A small bearing ring is wanted for the piston of an air cylinder, to keep metal off the hard-anodised bore.

It sits on a rim of 17.8 mm diameter, in a space 1.7 mm wide, and slides in a 20 H8 bore over 60 mm at 0.6 m/s. The piston's metal is 19.5 mm in diameter. The ring slips on from the end before the piston is closed.

With the tool at full stroke it carries about 65 N sideways. Every hundredth of side play shows several times over at the tool, so aim for less than 0.05 mm at nominal sizes, yet it must never jam between −20 and 80 °C. The bore is greased for life. Make 5,000 a year.

Side play depends on the ring's wall, not on its free diameter. With 19.95 mm outside and 17.82 mm inside, the wall is 1.065 mm, and the play is 10 − 8.9 − 1.065 = 0.035 mm to each side. Both diameters are therefore turned in one chucking, each within 0.02 mm, before the ring is parted off and slit.

Acetal slides well on a greased anodised bore and holds its size when turned. The load of 65 N on 20 × 1.6 mm is 2 MPa, which is light for it.

The 1 mm slit gives it room to grow. From 20 to 80 °C the circumference gains about 59 × 60 × 0.00011 = 0.4 mm, so the gap stays open and the ring can't lock in the bore. A width of 1.6 mm leaves 0.1 mm in its space.

The part in FreeCAD (millimetres):

```python
"""Guide ring."""

import FreeCAD as App
import Part
from FreeCAD import Vector

BORE = 20
CAP_RIM_D = 17.8
GUIDE_RING_W = 1.6
GUIDE_RING_D = BORE - 0.05  # with the inside diameter below, leaves 0.035 of play to each side between rim and bore
GUIDE_RING_ID = CAP_RIM_D + 0.02
GUIDE_RING_GAP = 1

ring = Part.makeCylinder(GUIDE_RING_D / 2, GUIDE_RING_W)
ring = ring.cut(Part.makeCylinder(GUIDE_RING_ID / 2, GUIDE_RING_W))
gap = Part.makeBox(BORE, GUIDE_RING_GAP, GUIDE_RING_W, Vector(0, -GUIDE_RING_GAP / 2, 0))
ring = ring.cut(gap)  # room to grow when warm

result = ring.removeSplitter()
Part.show(result)
```
